Joins a plate gripper to its wrist. Datum: wrist axis at the lid's underside; mm.

- Above: a 26 mm wrist flange, M3 threads at radius 9.5 and 62, 182 and 302 degrees.
- Above at (45, 30): a 22 mm square motor, pilot 14, M2 threads on a 16 square.
- Below: a gripper body, 100 x 34, centred on (45, 30). M3 screws come up through it at (7, 30) and (83, 30).
- Two jaw racks run along x in the body. Each carries a 5.5 mm screw head, centred on (78, 20.5) and (12, 39.5), that must be stopped at 5 mm either way.
- The jaws slide along x with the racks. One passes 0.5 mm below the arm and comes in to x = -7; the other rises beside the lid and comes in to x = 97.
- A 6 mm pin stands up at radius 22 and 107.5 degrees, to meet the wrist's limits.
- A 10 mm tube passes vertically at (19, 0).
- Load: 0.6 kg held at (45, -100).
- 60 a year.

The lid is motor mount, body cover and wrist arm in one, so the motor and the racks keep their places from a single piece. It is an L, milled from 5 mm aluminium 6061-T6: a strip over the body, and an arm 28.5 mm wide to the wrist.

The arm's inner edge lies 11.5 mm from the wrist axis, which leaves 2.5 mm to the passing tube. At the arm's root the held load gives 6 N x 113 mm = 680 N mm, or about 6 MPa.

Two slots, 15.5 mm long and 6.2 mm wide, let the 5.5 mm screw heads travel 10 mm and then stop them. The wrist and motor screws come from below. Both must be countersunk, because the body and racks lie under the motor's, and a jaw passes under one of the wrist's. The body's screws end in M3 threads in the lid. The stop pin's hole is 0.02 mm under size for a press fit.

The part in CadQuery (millimetres):

```python
"""Gripper lid, its underside on z = 0. The origin is the middle of the held plate; the wrist axis is at WRIST_AT."""

import math
import cadquery as cq

CLEAR = {2: 2.4, 3: 3.4, 4: 4.5, 5: 5.5, 6: 6.6}  # clearance holes; a tapped hole has the screw's size
TIGHT = 0.02  # seats for pins and bearings are so much under size


def grid(dx, dy, x=0, y=0):
    return [(x + i * dx, y + j * dy) for i in (-1, 1) for j in (-1, 1)]


def ring(r, count, start=0, x=0, y=0):
    angles = [math.radians(start + 360 * k / count) for k in range(count)]
    return [(x + r * math.cos(a), y + r * math.sin(a)) for a in angles]


WRIST_ANGLE = -32
GEARED = (22, 26, 16, 2, 14)
GRIP_GEAR = (0.5, 24)
PLATE_5 = 5
WRIST_RANGE = (-23, 232)
WRIST_STOP_R = 22
WRIST_AT = (-45, 100)
WRIST_SCREWS = ring(9.5, 3, 90 + 180 - WRIST_ANGLE, *WRIST_AT)
BODY_Y = 130
BODY_L = 100
BODY_W = 34
WRIST_STOP = ring(WRIST_STOP_R, 1, 180 - WRIST_ANGLE - sum(WRIST_RANGE) / 2, *WRIST_AT)
GRIP_RANGE = (-4, 6)
RACK_SIDE = 8
GRIP_PITCH_R = GRIP_GEAR[0] * GRIP_GEAR[1] / 2
RACK_Y = GRIP_PITCH_R - GRIP_GEAR[0] + RACK_SIDE / 2
BODY_SCREWS = [(-38, BODY_Y), (38, BODY_Y)]
RACK_STOP = 32


def countersinks(body, points, screw):
    """Countersunk clearance holes from the underside, where the local y runs backwards."""
    underside = cq.Workplane(cq.Plane(origin=(0, 0, 0), xDir=(1, 0, 0), normal=(0, 0, -1)))
    return (
        body.copyWorkplane(underside)
        .pushPoints([(px, -py) for px, py in points])
        .cskHole(CLEAR[screw], 2 * (1.12 * screw + 0.05), 90)
    )


x, y = BODY_L / 2, BODY_W / 2
outline = [
    (x, BODY_Y - y),
    (x, BODY_Y + y),
    (-62, BODY_Y + y),
    (-62, 94),
    (-54, 86),
    (-37, 86),
    (-33.5, 90),
    (-33.5, BODY_Y - y),
]
part = cq.Workplane("XY").polyline(outline).close().extrude(PLATE_5).edges("|Z").fillet(2)

part = countersinks(part, WRIST_SCREWS, 3)
part = countersinks(part, grid(GEARED[2] / 2, GEARED[2] / 2, 0, BODY_Y), GEARED[3])

top = cq.Workplane("XY", origin=(0, 0, PLATE_5))
part = part.copyWorkplane(top).pushPoints(WRIST_STOP).hole(6 - TIGHT)
part = part.copyWorkplane(top).pushPoints(BODY_SCREWS).hole(3)
part = part.copyWorkplane(top).pushPoints([(0, BODY_Y)]).hole(GEARED[4] + 0.2)

# the racks' stop screws run in these
slots = (
    cq.Workplane("XY")
    .pushPoints([(side * (RACK_STOP + sum(GRIP_RANGE) / 2), BODY_Y - side * RACK_Y) for side in (-1, 1)])
    .slot2D(GRIP_RANGE[1] - GRIP_RANGE[0] + 5.5, 6.2)
    .extrude(PLATE_5)
)

result = part.cut(slots)
```
